Two batteries lie end to end on a sliding tray in a field robot. Something must keep the rear one from sliding back.

- Datum: the rear battery's back face, and the tray's top surface.
- The battery is 167 mm wide and 76 mm high, and rests on a 1.5 mm mat.
- Two M4 studs stand 8 mm out of the tray, 16 mm behind the datum face and 25 mm either side of the middle. Their lock nuts are 5 mm high.
- Leave about 1 mm to the battery, so that it can be lifted out.
- Push: 135 N rearward, from both batteries on a 30° slope with a jolt. It may act at the top edge of the part.
- Battery leads hang down to 32 mm above the tray, more than 39 mm from the middle and starting 10 mm behind the face.
- Dusty, and sometimes damp.
- One piece a year.

The push is small and the studs are given, so a bent angle is enough. I laser-cut it from 2 mm 5052-H32, which bends without cracking at a 2 mm inside radius. Foot and lock nut take 7 of the stud's 8 mm.

The upright is 40 mm high, just over half the battery, and 80 mm wide. With 135 N at its top edge the bend carries 135 × 38 = 5.1 N m. On 80 x 2 mm that is 96 MPa, about half of what this sheet yields at.

The foot runs 24 mm rearward, away from the battery, so nothing lies under it. Its toe is 9 mm behind the studs, which gives them a lever against tipping. Two 4.5 mm holes leave play to set the 1 mm gap. The upright is plain, with no edge turned towards the battery case.

The model, in FreeCAD:

```python
"""Battery backstop. The origin is on the tray, midway along the upright's front face, so 1 mm behind the battery's back face; y runs rearward."""

import math

import FreeCAD as App
import Part
from FreeCAD import Vector

CLEARANCE = {2: 2.4, 2.5: 2.9, 3: 3.4, 4: 4.5, 5: 5.5, 6: 6.6, 8: 9}  # ISO 273 medium
LEAD_IN = 0.5
SIDES = (-1, 1)  # the rover's right, then its left
BATTERY = (76, 181, 167)
BATTERY_PLAY = 1
PACK_Y, BATTERY_PITCH = 306, BATTERY[1] + BATTERY_PLAY
TRAY_LIP_H = 40
HOOP_T = 2
BACKSTOP_W = 80
BACKSTOP_FOOT = 24
BACKSTOP_Y = PACK_Y + BATTERY_PITCH + LEAD_IN
BACKSTOP_STUDS = [(s * 25, BACKSTOP_Y + 15) for s in SIDES]


def clearance(places, size, depth):
    """Clearance holes for screws of one size, down from each place."""
    return [Part.makeCylinder(CLEARANCE[size] / 2, depth, place, Vector(0, 0, -1)) for place in places]


def folded(x, thickness, radius, height, foot):
    """The section of a bent sheet: an upright and a foot, with the given inside bend radius."""
    outer = radius + thickness
    diagonal = math.sqrt(0.5)

    def bend(r):
        return Vector(x, outer - r * diagonal, outer - r * diagonal)

    a = Vector(x, 0, height)
    b = Vector(x, 0, outer)
    c = Vector(x, outer, 0)
    d = Vector(x, foot, 0)
    e = Vector(x, foot, thickness)
    f = Vector(x, outer, thickness)
    g = Vector(x, thickness, outer)
    h = Vector(x, thickness, height)
    outline = [
        Part.LineSegment(a, b),
        Part.Arc(b, bend(outer), c),
        Part.LineSegment(c, d),
        Part.LineSegment(d, e),
        Part.LineSegment(e, f),
        Part.Arc(f, bend(radius), g),
        Part.LineSegment(g, h),
        Part.LineSegment(h, a),
    ]
    return Part.Face(Part.Wire([curve.toShape() for curve in outline]))


part = folded(-BACKSTOP_W / 2, HOOP_T, HOOP_T, TRAY_LIP_H, BACKSTOP_FOOT).extrude(Vector(BACKSTOP_W, 0, 0))
part = part.cut(clearance([Vector(x, y - BACKSTOP_Y, HOOP_T) for x, y in BACKSTOP_STUDS], 4, HOOP_T))

result = part
Part.show(result)
```
